This pivot holds the swinging stop lever of a robot's base. It stands in a 30 H7 bore, 46 mm deep, in an iron boss; the lever above is 25 mm thick with a 36.5 mm hole, swings 32° each way, and presses sideways with up to 33 kN, 17 mm above the boss. A cover plate lies 40 mm above the boss, the lever must not lift off, and 50 pins a year are needed.

With only a thin cover above, the pin has to work as a cantilever. The side load acts 17 mm over the boss, so the 30 mm root sees 33,000 x 17 / 2,650 = 212 MPa, before the notch at the shoulder. Tempered 42CrMo4 leaves room for that notch and for shock.

It is turned in one piece. The shank is ground 0.03 mm over the bore and pressed in 45 mm deep, which needs no thread or screw in the loaded section. A 36 mm journal sits on the boss as a shoulder and sets the depth. At 26.5 mm long it leaves the lever 1.5 mm of play, enough for plate that comes thick. The 48 mm head keeps the lever down and ends 7 mm below the cover.

The model, in CadQuery:

```python
"""Pawl pin."""

import cadquery as cq

PRESS = 0.03
LEAD = 0.5  # lead-in chamfer

PAWL_T = 25
PAWL_PIN_D = 30

shank = (
    cq.Workplane("XY", origin=(0, 0, -45))
    .circle((PAWL_PIN_D + PRESS) / 2)
    .extrude(45)
    .faces("<Z").edges().chamfer(LEAD)
)

collar = (
    cq.Workplane("XY")
    .circle(36 / 2)
    .extrude(PAWL_T + 1.5)
    .faces("<Z").edges().chamfer(LEAD)
)

# its head clears the thickest plate
head = (
    cq.Workplane("XY", origin=(0, 0, PAWL_T + 1.5))
    .circle(48 / 2)
    .extrude(8 - 1.5)
    .edges("%CIRCLE").chamfer(LEAD)
)

result = shank.union(collar).union(head)
```
